In the battery tube of an underwater vehicle, the pack must not slide about, yet nothing may push on the tube's ends, which only seal friction holds in.
- Behind the pack there are 36 mm of room up to the rear end. A rigid ring, 73 mm outside and 67.4 mm inside, will be cut to fill what this cushion leaves.
- The tube's bore is 76.2 mm nominal and varies by 1.3 mm.
- The pack's contacts stand through the cushion and reach 30.6 mm from the axis.
- The pack weighs 1.15 kg and may stand on this end.
- Dry inside. One per vehicle, 500 a year.

A ring of soft sponge does this: it takes up differences in length without a hard push on the ends. It is 6 mm thick, which leaves 30 mm for the rigid ring.

The outside is 75.9 mm, so it fills a nominal tube and simply gives in a tight one. The 62 mm hole clears the contacts by 0.4 mm. Between the two lies a band 7 mm wide, of which the rigid ring backs about 620 mm². With the pack standing on it, the sponge carries 11 N, or 18 kPa there.

The shape is flat, so it is laser-cut from sheet and needs no die. It is glued to the rigid ring, so both come out together.

The model, in FreeCAD:

```python
"""Battery cushion."""

import FreeCAD as App
import Part
from FreeCAD import Vector

SMALL = dict(bore=76.2, land=78.2, outside=88.9, length=222, opening=62, circle=82, face_ring=68)
CUSHION_T = 6
SPONGE_D = SMALL["bore"] - 0.3  # the cushion gives in a tight tube

outside = SPONGE_D
bore = SMALL["opening"]
length = CUSHION_T

result = Part.makeCylinder(outside / 2, length).cut(Part.makeCylinder(bore / 2, length))
Part.show(result)
```
